- One of a pair that pinches sewing thread between them to brake it. A machine has three pairs.
- Both discs of a pair are the same piece, set face to face on an M4 stud. They must slide on it freely.
- One disc's back lies on a seat with a 24 mm flat. A coil spring, 7.8 mm outside, presses the other's back with about 8 N.
- Thread up to about 0.5 mm thick is drawn in from the side by hand and must find its own way between the discs. Then it runs through for hours.
- The nearest two pairs have their axes 28 mm apart.
- It must not rust, snag or wear a groove quickly.
- Quantity: 1,800 a year.

Thread rubs here all day, so the disc is stainless 303, polished after turning. A thin pressed disc would be lighter, but 1,800 a year are easily turned from bar without a press tool.

The braking face is flat out to 18 mm diameter. From there it falls back 1.2 mm to the rim, so two discs form a mouth 2.4 mm wide that leads the thread in.

The rim is 24 mm, the width of the seat's flat, and leaves 4 mm between neighbouring pairs. At 2 mm thick, the disc keeps a 0.8 mm edge at the rim. The back is flat, so it lies fully on the seat or gives the spring an even face.

The 4.2 mm bore slides on the M4 stud. Both discs are alike, so they cannot be mixed up in assembly.

The model, in OpenSCAD:

```openscad
// Tension disc.

$fn = 96;

bore = 4.2;
face = 18;
rim = 24;
rim_z = 1.2;
thickness = 2;

// Revolves (diameter, z) points about Z.
module turned(points) {
    rotate_extrude()
        polygon([for (p = points) [p[0] / 2, p[1]]]);
}

turned([
    [bore, 0],
    [face, 0],
    [rim, rim_z],
    [rim, thickness],
    [bore, thickness]
]);
```
